Datum: the axis of an M12 panel socket, at the level of the housing's top; mm.
- Job: holds the socket of a robot gripper and keeps it from turning. A snagged cable may pull 50 N towards +x, 31 above the datum.
- Socket: M12 × 1 thread with a flat 5.2 from the axis, facing the cable's side (3° clockwise of +x). Its 14 mm flange, 1.5 thick, has its upper face 4.5 below the datum. It goes in from below, with its wires; a thin nut, hexagon 14, tightens from above.
- Support: a metal block's top, 9 below the datum, covering y 2 to 10.5 from x 6.75 onwards, with M4 threads at (12, 5.6) and (20.5, 5.6). From x 1 to 6.75 it covers only y 6.2 to 10.5, as its corner is open for the socket's wires.
- A plastic cover, 2 thick, lifts off upwards; its hole is 16.6 mm.
- The body's wall is at y 10.5; wires pass beyond y -10.
- 1,200 a year.

The cable's pull must go into metal, so the holder is milled from 6061 flat bar. Two clampings reach everything.

A 4 mm foot, 35 × 19.5 mm, lies on the block and takes both M4 screws beside the socket. From it a boss rises to 9 mm above the block, level with the housing's top. It is 15.4 mm across, so the cover passes with 0.6 mm all round. An 18 mm step, 6 mm high, stiffens its base and stays under the cover.

From below, a 14.4 mm bore 4.5 mm deep takes the socket's flange. The 4.5 mm of metal above it is clamped between flange and nut. The opening there copies the thread and its flat with 0.1 mm of play, so the socket cannot turn when the plug is tightened.

The pull makes 50 × 40 = 2,000 N·mm at the foot. Through a screw hole, 15 × 4 mm remains, with a modulus of 40 mm³: 50 MPa, well below yield.

The model, in build123d:

```python
"""Socket holder. Stands on the block, clocks the socket, and takes the plug's pull off the cover. z = 0 is the block's top, 9 below the datum."""

from build123d import *

CLEAR = {2: 2.2, 2.5: 2.8, 3: 3.2, 4: 4.5, 5: 5.5, 6: 6.6}
HOUSING_H = 42
PLUG_TURN = -3
SOCKET_THREAD = 12
SOCKET_FLAT = 5.2
SOCKET_NECK = 4.5
SOCKET_FLANGE = 14
SOCKET_PLAY = 0.1
SOCKET_BOSS = 15.4
SOCKET_STEP = 18
SOCKET_STEP_H = 6
HOLDER_L, HOLDER_W, HOLDER_T, HOLDER_AT, HOLDER_SCREWS = 35, 19.5, 4, (8, 0.25), [(12, 5.6), (20.5, 5.6)]  # from the socket's axis
VALVE_Z = 17
BLOCK_H = 32
UP = (Align.CENTER, Align.CENTER, Align.MIN)
DOWN = (Align.CENTER, Align.CENTER, Align.MAX)


def on_top(z, points):
    """Places on a face that looks up."""
    return Locations(*[(x, y, z) for x, y in points])


def from_below(z, points):
    """Places on a face that looks down."""
    return Locations(*[Location((x, y, z), (180, 0, 0)) for x, y in points])


def bore(d, depth):
    Cylinder(d / 2, depth, align=DOWN, mode=Mode.SUBTRACT)


HOLDER_Z = VALVE_Z + BLOCK_H / 2


def holder_outline():
    with BuildSketch() as outline:
        with Locations(HOLDER_AT):
            RectangleRounded(HOLDER_L, HOLDER_W, 3)
    return outline.sketch


def socket_section(play=0):
    """The thread with its flat, which looks the way that the plug's cable leaves."""
    with BuildSketch() as section:
        Circle(SOCKET_THREAD / 2 + play)
        with Locations(Rot(0, 0, PLUG_TURN)), Locations((SOCKET_FLAT + play, 0)):
            Rectangle(SOCKET_THREAD, SOCKET_THREAD, align=(Align.MIN, Align.CENTER), mode=Mode.SUBTRACT)
        if play:
            fillet(section.vertices().filter_by(lambda v: v.X > 0), 1.6)
    return section.sketch


HOLDER_H = HOUSING_H - HOLDER_Z
SOCKET_ROOM, SOCKET_ROOM_H = SOCKET_FLANGE + 0.4, HOLDER_H - SOCKET_NECK

with BuildPart() as holder:
    extrude(holder_outline(), HOLDER_T)
    Cylinder(SOCKET_STEP / 2, SOCKET_STEP_H, align=UP)
    Cylinder(SOCKET_BOSS / 2, HOLDER_H, align=UP)
    extrude(socket_section(SOCKET_PLAY), HOLDER_H, dir=(0, 0, 1), mode=Mode.SUBTRACT)
    with from_below(0, [(0, 0)]):
        bore(SOCKET_ROOM, SOCKET_ROOM_H)
    with on_top(HOLDER_T, HOLDER_SCREWS):
        Hole(CLEAR[4] / 2)

result = holder.part
```
